- What it does: carries torque from three planet pinions to the rim of a drive wheel.
- Datum: the wheel's mid-plane, heights outward.
- Pinions: module 1, 18 teeth, axes on a 33 mm radius, teeth from 2 to 20.9 mm. The ratio to them must be 84:18.
- Rim: a web, 124 mm inside, whose face is at 3 mm, in a bore of 139.97 mm.
- A wheel bearing, 110 × 140 mm, follows from 7.5 mm; its outer ring turns with the rim.
- A standing plate has a 96 mm cup round the gear, with its mouth at 8.5 mm and its floor at 22 mm.
- Torque 180 N m peak, both ways, in grease.
- The teeth must run true to the rim's bearing seats, and the gear must go back only in its first position.
- 300 needed yearly.

The ratio asks for 84 teeth of module 1. Each pinion presses with 180 / 3 / 0.042 = 1.4 kN, so the gear is 42CrMo4, turned from tube, broached and hardened at the teeth.

The toothed sleeve is 94 mm outside. It leaves 3.75 mm behind the tooth roots and turns 1 mm clear of the cup. It ends at 21 mm, just past the pinions.

A flange lies between web and bearing. Only its outer land is 4.5 mm thick and touches the bearing's outer ring; the rest is 0.5 mm lower and clears the standing ring. The flange has 0.1 mm of play in the bore, so that pins alone centre it.

Six 4 mm pins sit on a 132 mm circle: 180 / 0.066 / 6 = 455 N each, 36 MPa in shear. Their holes are jig-ground after hardening, and the rim is reamed through them on a mandrel that centres the teeth to its bearing seats; without it, the play would let the gear sit up to 0.05 mm off centre. Gear and rim then stay a pair. One hole stands 10° off the even pattern, which fixes the position.

The part in FreeCAD (millimetres):

```python
"""Internal gear."""

import math
import FreeCAD as App
import Part
from FreeCAD import Vector

EDGE = 0.5  # lead-in chamfer
PRESS = 0.03  # interference of a press fit
PIN_FIT = 0.02  # a pressed dowel's hole is reamed so much under
HUB_MODULE = 1
ANNULUS_TEETH = 84
HUB_BACKLASH = 0.06
HUB_BEARING = (110, 140, 16)
HUB_BEARING_Z = 7.5
RIM_WEB_D, RIM_WEB_TOP = 124, 3
ANNULUS_D, ANNULUS_TOP, ANNULUS_RELIEF, ANNULUS_PIN_PCD, ANNULUS_PINS = 94, 21, 0.5, 132, 6
GEAR_PIN = (4, 14)  # caught between the wheel bearings; its hole goes through, for a punch
ANNULUS_PLAY = 0.1  # it passes the bearing's seat freely, and its pins centre it
ANNULUS_PIN_START, ANNULUS_PIN_OFFSET = 30, 10  # the first pin stands off the even pattern and goes in first, so the gear goes back only as it was reamed


def polar(r, angle):
    return Vector(r * math.cos(math.radians(angle)), r * math.sin(math.radians(angle)), 0)


def circle_of(pcd, count, start=0):
    return [polar(pcd / 2, start + 360 * k / count) for k in range(count)]


ANNULUS_HOLES = [polar(ANNULUS_PIN_PCD / 2, ANNULUS_PIN_START + ANNULUS_PIN_OFFSET), *circle_of(ANNULUS_PIN_PCD, ANNULUS_PINS, ANNULUS_PIN_START)[1:]]


def half_section(*corners):
    """Half a turned section. A corner is (diameter, z), or (diameter, z, chamfer)."""
    places = [Vector(c[0] / 2, 0, c[1]) for c in corners]
    points = []
    for i, c in enumerate(corners):
        p = places[i]
        if len(c) == 3:
            for q in (places[i - 1], places[(i + 1) % len(places)]):
                points.append(p + (q - p).normalize() * c[2])
        else:
            points.append(p)
    return Part.Face(Part.makePolygon(points + points[:1]))


def tooth_flank(module, teeth, shift, backlash, radii):
    """Half the angle that an involute tooth of 20 degrees covers at each radius."""
    pressure = math.radians(20)
    base = module * teeth / 2 * math.cos(pressure)
    involute = lambda a: math.tan(a) - a
    half = (math.pi / 2 + 2 * shift * math.tan(pressure) - backlash / module) / teeth + involute(pressure)
    return [math.degrees(half - involute(math.acos(min(base / r, 1)))) for r in radii]


def gear_sketch(z, module, teeth, shift=0, backlash=0, addendum=1, dedendum=1.25):
    """The outline of a spur gear at height z, with a tooth on +x."""
    pitch = module * teeth / 2
    root, tip = pitch + module * (shift - dedendum), pitch + module * (shift + addendum)
    foot = max(root, pitch * math.cos(math.radians(20)))
    radii = (foot, (foot + tip) / 2, tip)
    half = tooth_flank(module, teeth, shift, backlash, radii)
    edges, step = [], 360 / teeth
    for a in (k * step for k in range(teeth)):
        rising = [polar(r, a - h) for r, h in zip(radii, half)]
        falling = [polar(r, a + h) for r, h in zip(radii, half)][::-1]
        if foot > root:
            edges.append(Part.LineSegment(polar(root, a - half[0]), rising[0]).toShape())
        edges.append(Part.Arc(*rising).toShape())
        edges.append(Part.Arc(rising[-1], polar(tip, a), falling[0]).toShape())
        edges.append(Part.Arc(*falling).toShape())
        if foot > root:
            edges.append(Part.LineSegment(falling[-1], polar(root, a + half[0])).toShape())
        edges.append(Part.Arc(*[polar(root, a + b) for b in (half[0], step / 2, step - half[0])]).toShape())
    return Part.Face(Part.Wire(edges)).translated(Vector(0, 0, z))


def annulus_sketch(z):
    """The room inside the internal gear: a tooth gap lies on +x."""
    return gear_sketch(z, HUB_MODULE, ANNULUS_TEETH, backlash=-HUB_BACKLASH, addendum=1.25, dedendum=0.8)


d, face = HUB_BEARING[1] - PRESS - ANNULUS_PLAY, HUB_BEARING_Z - ANNULUS_RELIEF
section = half_section((0, RIM_WEB_TOP), (d, RIM_WEB_TOP, EDGE), (d, HUB_BEARING_Z), (RIM_WEB_D, HUB_BEARING_Z), (RIM_WEB_D, face), (ANNULUS_D, face), (ANNULUS_D, ANNULUS_TOP, EDGE), (0, ANNULUS_TOP))
gear = section.revolve(Vector(0, 0, 0), Vector(0, 0, 1), 360)
gear = gear.cut(annulus_sketch(0).extrude(Vector(0, 0, 2 * ANNULUS_TOP)))
gear = gear.cut([Part.makeCylinder((GEAR_PIN[0] - PIN_FIT) / 2, ANNULUS_TOP, p) for p in ANNULUS_HOLES])

result = gear
Part.show(result)
```
